- Joins the floating bumper skirt of an indoor robot to a metal rail inside it. Nothing may show on the skirt's outside.
- The skirt is of ABS, 3 mm thick, with an upright inner wall. That wall swells outward from 34 mm above the rail.
- The rail's top is level. Its edge begins 21 to 22 mm in from the wall, and an M4 screw comes up through it 32 mm in.
- The screw's thread sits in a brass insert, 7 mm long and 5 mm thick, whose 1 mm flange rests on the rail.
- A switch strip lies along the wall, up to 25 mm from it, with its top 29 mm below the rail's top.
- In a collision each joint takes about 30 N along the wall.
- 1,600 a year.

The lug has to reach 32 mm in from a wall that can't be drilled, so it is bonded on. ABS on ABS glues well and grows alike. The pieces are sawn from a bevelled strip and drilled, which suits 1,600 a year without a mould.

The block is 38 mm deep, 24 mm wide and 30 mm high. With the flange below it, its top stays 3 mm under the swelling of the wall. The lower corner at the wall is bevelled by 10 mm, and 24 × 20 mm remain to glue.

A 5 mm hole, 32 mm from the glued face, takes the insert from below. Its flange bears on the rail, so the screw pulls metal against metal and can't draw the insert out.

The 30 N at 32 mm twists the joint by 960 N mm. Over the glued face, 20 × 24² / 6 = 1,920 mm³, that is 0.5 MPa, well within what such a bond holds.

CAD program (FreeCAD, mm):

```python
"""Skirt lug. The glued face is at x = 0 and the block reaches in toward -x; z = 0 is its underside, 1 mm above the rail's top."""

import FreeCAD as App
import Part
from FreeCAD import Vector

INSERT_HOLE = {3: 4, 4: 5}
LUG = (23, 24, 30)
LUG_BEVEL = 10
SKIRT_LUG_REACH = 38
SKIRT_LUG_HOLE = 32


def lug_outline(reach=LUG[0]):
    high = LUG[2]
    return [(-reach, 0), (-LUG_BEVEL, 0), (0, LUG_BEVEL), (0, high), (-reach, high)]


reach = SKIRT_LUG_REACH
hole = SKIRT_LUG_HOLE

points = [Vector(x, -LUG[1] / 2, z) for x, z in lug_outline(reach)]
lug = Part.Face(Part.makePolygon(points + points[:1])).extrude(Vector(0, LUG[1], 0))
lug = lug.cut(Part.makeCylinder(INSERT_HOLE[4] / 2, LUG[2] + 2, Vector(-hole, 0, -1)))

result = lug
Part.show(result)
```
